A submersible drone's dry hull needs a removable cover that bears 0.6 MPa of seawater for weeks and lets satellite and 900 MHz radio signals through. It closes on a flat flange 180 mm across, which is the datum, with a 138 mm bore, a 145.6 × 3.53 mm O-ring in the hull's groove, and twelve M4 threads on a 169 mm circle, the first at 15°. Under it stand a receiver 44 mm across, whose top is 67 mm above the flange, and leads within 63 mm of the axis up to 20 mm high; a relief valve limits pressure from inside to 0.03 MPa. Twelve covers are made a year.

Outside pressure suits a sphere, and PA12 passes radio and doesn't corrode. The outer radius is 76 mm, centred 5 mm above the flange. With a 6 mm wall the stress is only 0.6 × 73 / (2 × 6) = 3.7 MPa; the thickness is there against buckling after creep, estimated at 1.35 MPa and still to be tested. The inside crown lies 75 mm up, 8 mm above the receiver.

A lip 4 mm deep and 136.8 mm across centres the dome in the bore. The flange is 6 mm thick with 4.8 mm holes. Pressure from inside pulls each screw with only about 47 N, since 0.03 MPa acts within the groove's 155 mm.

The dome is sintered with stock under the flange. That face is then turned, so that the tool's marks run along the O-ring and not across it.

The model, in build123d:

```python
"""Dome. Its flange's face lies on z = 0; the lip centres it in the hull."""

import math
from build123d import *

LEAD_IN = 0.5
M4_CLEAR = 4.8
HULL_R = 75
HULL_WALL = 6
BORE_R = HULL_R - HULL_WALL
FLANGE_R = 90
BOLT_R, BOLTS, BOLT_START = 84.5, 12, 15
DOME_R, DOME_CENTRE, DOME_FLANGE_T = 76, 5, 6
DOME_WALL = 6                                   # it buckles at 4.2 MPa when dry, and at 1.35 MPa after creep
LIP_H, LIP_T, LIP_PLAY = 4, 2.5, 0.6
UP = (Align.CENTER, Align.CENTER, Align.MIN)


def corners_at(sketch, *points):
    return [sketch.vertices().sort_by_distance((*p, 0))[0] for p in points]


inner, lip = DOME_R - DOME_WALL, BORE_R - LIP_PLAY
foot = lambda r: (math.sqrt(r ** 2 - (DOME_FLANGE_T - DOME_CENTRE) ** 2), DOME_FLANGE_T)
with BuildPart() as dome:
    with BuildSketch(Plane.XZ) as wall:
        with BuildLine():
            RadiusArc((0, DOME_CENTRE + DOME_R), foot(DOME_R), DOME_R)
            Polyline(foot(DOME_R), (FLANGE_R, DOME_FLANGE_T), (FLANGE_R, 0), (lip, 0), (lip, -LIP_H), (lip - LIP_T, -LIP_H),
                     (lip - LIP_T, 1), foot(inner))
            RadiusArc(foot(inner), (0, DOME_CENTRE + inner), -inner)
            Line((0, DOME_CENTRE + inner), (0, DOME_CENTRE + DOME_R))
        make_face()
        fillet(corners_at(wall, foot(DOME_R)), 3)
        fillet(corners_at(wall, (FLANGE_R, DOME_FLANGE_T)), 1.5)
        chamfer(corners_at(wall, (lip, -LIP_H), (FLANGE_R, 0)), LEAD_IN)
    revolve(axis=Axis.Z)
    with PolarLocations(BOLT_R, BOLTS, BOLT_START):
        Cylinder(M4_CLEAR / 2, DOME_FLANGE_T, align=UP, mode=Mode.SUBTRACT)

result = dome.part
```
